- Closes the port ballast tank of a submersible toward the pressure hull. Air blown in drives the water out through the open bottom.
- Heights are from the skids, widths from the centreline, lengths from the wall's fore end.
- Hull: 533 mm radius about an axis at 800 mm. Keep at least 10 mm away, but waste no tank volume.
- The top edge meets the deck from below, at 1,426 mm high and 347 mm out. The foot is at 890 mm.
- It reaches between two bulkheads, 1,328 mm apart, and is airtight against them and the deck.
- Two M16 unions pass it at 1,385 mm high, 20 and 80 mm aft.
- Air pressure is 5.4 kPa under the deck and nothing at the foot.
- Salt water on both faces; 2 needed a year.

The wall wants to follow the hull, to keep the tank large, yet a rolled curve would leave nothing flat for the unions. Three flats come close. The wall drops straight from the deck, slopes outward from 1,250 to 960 mm high, and drops straight again at 560 mm out. The slope passes the hull with 13 mm to spare.

The sheet is 4 mm 5052-H32, which welds well and stands salt water. It is cut flat with its two 16.5 mm holes, then bent twice by 36 degrees at 60 mm radius. The bends stiffen the long sheet between the bulkheads, so it needs no ribs.

The air presses hardest at the top, where the wall is welded to the deck. The free foot has the same pressure on both sides and can stay a plain edge. The upper flat is about 156 mm high, room enough for the unions and their nuts.

The model, in OpenSCAD:

```openscad
// Port tank wall.

$fn = 96;

TANK_Y = 450;
TANK_END = 1790;
TANK_T = 4;
TANK_FOOT = 890;
DECK_Z = 1430;
TANK_WALL_X = 347;
BULKHEAD_T = 6;
VENT_Y = 476;

TANK_WALL_PROFILE = [[TANK_WALL_X, DECK_Z - TANK_T], [TANK_WALL_X, 1250, 60], [560, 960, 60], [560, TANK_FOOT]];
TANK_WALL_LENGTH = TANK_END - TANK_Y - 2 * BULKHEAD_T;
TANK_UNION_Y = [VENT_Y, VENT_Y + 60];
TANK_UNION_Z = DECK_Z - 45;  // air to the fore vent valve, from a pipe that ends just under the deck; pilot oil to the aft one
TANK_UNION_D = 16.5;

ARC_STEPS = 16;  // facets in each bend
eps = 0.1;

// Unit vector from a to b; a third value, the corner radius, is ignored.
function toward(a, b) = let (v = [b.x - a.x, b.y - a.y]) v / norm(v);

function left(v) = [-v.y, v.x];

// Corner k of a path, rounded and moved to the left by distance.
function bend(points, k, distance) =
    let (
        p = points[k],
        back = toward(p, points[k - 1]),
        ahead = toward(p, points[k + 1]),
        half = acos(back * ahead) / 2,
        inward = (back + ahead) / norm(back + ahead),
        centre = [p.x, p.y] + inward * p[2] / sin(half),
        side = sign(left(-back) * ahead),  // 1 where the path turns left
        r = p[2] - side * distance,
        middle = atan2(-inward.y, -inward.x)
    )
    [for (i = [0 : ARC_STEPS])
        let (a = middle + side * (180 - 2 * half) * (i / ARC_STEPS - 0.5))
        centre + r * [cos(a), sin(a)]];

// Points along a path of [x, y], or [x, y, radius] where a corner is rounded, moved to its left.
function path(points, distance = 0) =
    let (n = len(points) - 1)
    [
        points[0] + distance * left(toward(points[0], points[1])),
        for (k = [1 : n - 1]) each bend(points, k, distance),
        points[n] + distance * left(toward(points[n - 1], points[n]))
    ];

// The section of a sheet that lies to the left of a path.
module band(points, thickness) {
    far = path(points, thickness);
    polygon(concat(path(points), [for (i = [len(far) - 1 : -1 : 0]) far[i]]));
}

difference() {
    translate([0, TANK_WALL_LENGTH, 0])
        rotate([90, 0, 0])
            linear_extrude(TANK_WALL_LENGTH)
                band(TANK_WALL_PROFILE, TANK_T);

    for (y = TANK_UNION_Y)
        translate([TANK_WALL_X - eps, y - TANK_Y - BULKHEAD_T, TANK_UNION_Z])
            rotate([0, 90, 0])
                cylinder(d = TANK_UNION_D, h = TANK_T + 2 * eps);
}
```
